Two of these carry a hydrogen cylinder in an open recess in a rover's side. Datum: the cylinder's axis; y inboard, z up.

- Cylinder: 110 mm across, 2.3 kg with its regulator. Rubber guards, 114 mm across, leave 276 mm bare between them; each saddle must stop one guard lengthwise.
- Behind it, a wall at y = 62.1 offers 4.2 mm tapping screws from its far side at z = -70 and -44, reaching 11 mm in. For each saddle they sit 35.2 mm from the end of the guard that it stops.
- Below, a shelf at z = -84.1 ends in an upright lip at y = -11.6. The body's side follows to y = -15, with its edge at z = -65.
- An 8 mm hose runs parallel to the axis, 63 mm from it, 30 degrees below inboard.
- Straps hold the cylinder in use. With them open it must stay put on a 15 degree side slope, yet lift out by hand.
- Loads: 35 N down, 77 N lengthwise.
- Sun and rain; two a year.

The loads are small and the shape is awkward: a round seat, a step over the body's edge and a hose passage. Printing it in PETG from filament needs no tool and stands the weather. The section is the same along the whole 70 mm, so it prints standing on one end without support, and the lip bends within the layers, not across them.

The seat has a 55 mm radius. Below, it reaches 20 mm past the axis. There the seat lies 51 mm below the axis, so the cylinder rolls out only beyond atan(20/51) = 21 degrees. Above, the block stops at z = 30, so the cylinder lifts out over the lip.

The foot rests on the shelf up to y = -4. From there the lip passes over the body's edge at z = -64, 1 mm clear, and is 13 mm thick at its end.

The end faces stop the guards, which stand 2 mm proud of the cylinder. The hose has a 9 mm hole, and two 3.3 mm pilot holes, 14 mm deep, take the tapping screws.

The part in build123d (millimetres):

```python
"""Saddle."""

import math
from functools import cache
from build123d import *

TRAY = 1.9
BAR = 20  # slotted aluminium profile 20 x 20, slot 5
RECESS_Z = 227
RAIL_Y = 91
SHELF_Z = {-1: 206, 1: RECESS_Z + 0.5}
WALL_Y = RAIL_Y + BAR / 2
CYLINDER_AT = (-314, -165, 292)
CYLINDER_R = 55
SADDLE_W = 70
SADDLE_SCREWS = (222, 248)
SADDLE_LIP = 20  # past the axis: the cylinder stays on a 21 degree slope with its straps open
REGULATOR_TURN = 150
RELIEF_D = 8
RELIEF_R = 63
X = Vector(1, 0, 0)
Z = Vector(0, 0, 1)
ON = (Align.CENTER, Align.CENTER, Align.MIN)
CUT = Mode.SUBTRACT


def facing(point, way, across=None):
    """The place at a point whose z axis looks along way."""
    return Plane(origin=point, x_dir=across, z_dir=way).location


def polar(r, degrees, centre=(0, 0)):
    return centre[0] + r * math.cos(math.radians(degrees)), centre[1] + r * math.sin(math.radians(degrees))


def boss(d, length, way, *points, mode=Mode.ADD):
    with Locations(*[facing(p, way) for p in points]):
        Cylinder(d / 2, length, align=ON, mode=mode)


def drill(d, depth, way, *points):
    boss(d, depth, way, *points, mode=CUT)


def outline(*corners):
    """A closed sketch through (x, y) or (x, y, corner radius)."""
    area = sum(a[0] * b[1] - a[1] * b[0] for a, b in zip(corners, corners[1:] + corners[:1]))
    with BuildSketch() as shape:
        Polygon(*[c[:2] for c in corners[::1 if area > 0 else -1]], align=None)
        for c in corners:
            if len(c) > 2 and c[2]:
                fillet(shape.vertices().sort_by_distance((c[0], c[1], 0))[0], c[2])
    return shape.sketch


PILOT = {2.2: 1.9, 4.2: 3.3}  # for tapping screws


@cache
def make_saddle():
    """About the cylinder's axis: here x points inboard, y up and z along the cylinder"""
    wall, floor, sill = -WALL_Y - TRAY - CYLINDER_AT[1], SHELF_Z[-1] + TRAY - CYLINDER_AT[2], RECESS_Z + 1 - CYLINDER_AT[2]
    with BuildPart() as saddle:
        extrude(outline((-4, floor), (wall, floor, 3), (wall, 30), (-SADDLE_LIP, 30), (-SADDLE_LIP, sill, 3), (-4, sill, 3)), SADDLE_W)
        drill(2 * CYLINDER_R, SADDLE_W, Z, (0, 0, 0))
        drill(RELIEF_D + 1, SADDLE_W, Z, (*polar(RELIEF_R, REGULATOR_TURN - 180), 0))
        drill(PILOT[4.2], 14, -X, *[(wall, z - CYLINDER_AT[2], SADDLE_W / 2) for z in SADDLE_SCREWS])
    return saddle.part


result = make_saddle()
```
